We need the shaft that carries the knee drive's cam and takes torque from a gear below it. Heights are from the cam's seating face, down negative.

The cam is 42 mm across with a 17 mm bore and a 3 mm floor. On a 25 mm circle it has six M3 clearance holes, 25° either side of three marks 120° apart, and a 3.1 mm hole for a 3 mm dowel midway between two marks. A pilot bearing, 13 x 4 with a 15 x 1 flange, sits in your top with the flange flush at 0.

You run in one angular contact bearing, 10 x 26 x 8, upper face at -7.5, in a 30 mm boss whose top is also at -7.5. The gear has a 9.97 mm bore from -20 to -30.5 and a 3 mm key 10 mm long; nothing may reach lower. Under your end the gear runs on its own ball bearing, 12 x 21 x 5, on a fixed stub; it sits inside the teeth and takes their force. Loads: 14.7 N m and 380 N downward thrust. Annual need: two.

At 10 mm diameter, 14.7 N m gives 16 x 14,700 N mm / (π x 10³ mm³) = 75 MPa of torsion, easy for 42CrMo4 even with a keyway.

The top is a 42 x 4 mm flange with six threads and a reamed dowel hole. A 16.98 mm spigot centres the cam, and the pilot bearing's seat is bored down through it into the flange. Below, an 18 mm neck keeps the flange 3.5 mm off the bearing's boss. A 14 mm step then bears on the inner ring only and passes the 380 N thrust.

The journal is 10.01 mm for a light press in the bearing. Below it the shaft drops to 9.99 mm, so the bearing slides on freely, yet the gear's 9.97 mm bore still grips by 0.02. The keyway is open at the end, because the key and gear go on from below. It is turned from both ends, and the journal is ground.

The model, in CadQuery:

```python
"""Input shaft. The origin lies on the face that carries the cam.

BASE_TOP, CAM_BOTTOM and SPUR_TOP are heights from the knee axis, 112.5 mm above that face.
"""

import math
import cadquery as cq

CAM_TEETH = 44
LEAD_IN, END_CHAMFER = 0.3, 0.5  # chamfers of bores and seats, and of shaft ends
SLIP = 0.02  # play of a hub on its shaft
GRIP, HARD_GRIP = 0.01, 0.02  # interference of a bearing's ring (N7 bore, m5 journal), and of a dowel or hub
EASE = 0.01  # off a ground shaft where a ring slides on (g5)
PILOT_BEARING = (5, 13, 4, 15, 1)  # F695
INPUT_BEARING = (10, 26, 8)  # 7000
TAIL_BEARING = (12, 21, 5)  # 6801, in the underside of the gear
KEY_W = 3
KEY_SEAT = 1.8
SPUR_KEY_L = 10
SHAFT_D = 10
BASE_TOP = -123.5
BOSS_H = 3.5
INPUT_SEAT = BASE_TOP + BOSS_H
CAM_D = 42
CAM_BOTTOM = -112.5
TRACKS = 3  # the cam's tracks, one at each of its marks
TRACK_WAY = -90
MIDWAY = 180 / TRACKS  # between two tracks
FLANGE_T, INPUT_NECK_D, INPUT_FILLET, INPUT_STEP = 4, 18, 1.5, (14, 0.5)
SPIGOT_D, SPIGOT_H, PILOT_ROOM_D, PILOT_SEAT = 17, 2, 15.2, 3.5
CAM_PCD = 25
CAM_SCREW_SPLAY = 25
DOWEL_D = 3
CAM_SCREW_WAYS = [360 * k / TRACKS + side * CAM_SCREW_SPLAY for k in range(TRACKS) for side in (-1, 1)]  # from the first track
SPUR_TOP = -132.5
SPUR_HUB_L = 10
SPUR_FACE = 6
SPUR_BOTTOM = SPUR_TOP - SPUR_HUB_L - SPUR_FACE
TAIL_RELIEF = (18, 0.5)
INPUT_END = SPUR_BOTTOM + TAIL_BEARING[2] + TAIL_RELIEF[1]  # the shaft's lower end
CAM_SPUR_WAY = -14.5 * 360 / CAM_TEETH


def sin(angle):
    return math.sin(math.radians(angle))


def cos(angle):
    return math.cos(math.radians(angle))


def polar(radius, angle, centre=(0, 0)):
    return centre[0] + radius * cos(angle), centre[1] + radius * sin(angle)


shoulder, end = INPUT_SEAT - CAM_BOTTOM, INPUT_END - CAM_BOTTOM
journal, eased, step = (SHAFT_D + GRIP) / 2, (SHAFT_D - EASE) / 2, shoulder - INPUT_BEARING[2]
spigot, neck = (SPIGOT_D - SLIP) / 2, INPUT_NECK_D / 2
pilot, pilot_top = (PILOT_BEARING[1] - GRIP) / 2, -PILOT_BEARING[4]  # the pilot bearing lies flush with the cam's face

shaft = (
    cq.Workplane("XZ")
    # pilot bearing's seat and the room above it
    .moveTo(0, pilot_top - PILOT_SEAT)
    .lineTo(pilot, pilot_top - PILOT_SEAT)
    .lineTo(pilot, pilot_top - LEAD_IN)
    .lineTo(pilot + LEAD_IN, pilot_top)
    .lineTo(PILOT_ROOM_D / 2, pilot_top)
    .lineTo(PILOT_ROOM_D / 2, SPIGOT_H)
    # spigot and flange
    .lineTo(spigot - LEAD_IN, SPIGOT_H)
    .lineTo(spigot, SPIGOT_H - LEAD_IN)
    .lineTo(spigot, 0)
    .lineTo(CAM_D / 2, 0)
    .lineTo(CAM_D / 2, -FLANGE_T)
    .lineTo(neck + INPUT_FILLET, -FLANGE_T)
    .tangentArcPoint((neck, -FLANGE_T - INPUT_FILLET), relative=False)
    # neck and shaft
    .lineTo(neck, shoulder + INPUT_STEP[1])
    .lineTo(INPUT_STEP[0] / 2, shoulder + INPUT_STEP[1])
    .lineTo(INPUT_STEP[0] / 2, shoulder)
    .lineTo(journal, shoulder)
    .lineTo(journal, step)
    .lineTo(eased, step)
    .lineTo(eased, end + END_CHAMFER)
    .lineTo(eased - END_CHAMFER, end)
    .lineTo(0, end)
    .close()
    .revolve(360, (0, 0, 0), (0, 1, 0))
)

screw_holes = (
    cq.Workplane("XY")
    .pushPoints([polar(CAM_PCD / 2, TRACK_WAY + a) for a in CAM_SCREW_WAYS])
    .circle(1.5)
    .extrude(-FLANGE_T)
)
dowel_hole = (
    cq.Workplane("XY")
    .pushPoints([polar(CAM_PCD / 2, TRACK_WAY + MIDWAY)])
    .circle((DOWEL_D - HARD_GRIP) / 2)
    .extrude(-FLANGE_T)
)
# open keyway
keyway = (
    cq.Workplane("YZ", origin=(SHAFT_D / 2 - KEY_SEAT, 0, end))
    .slot2D(2 * SPUR_KEY_L + KEY_W, KEY_W, 90)
    .extrude(KEY_W)
    .rotate((0, 0, 0), (0, 0, 1), CAM_SPUR_WAY)
)

result = shaft.cut(screw_holes).cut(dowel_hole).cut(keyway)
```
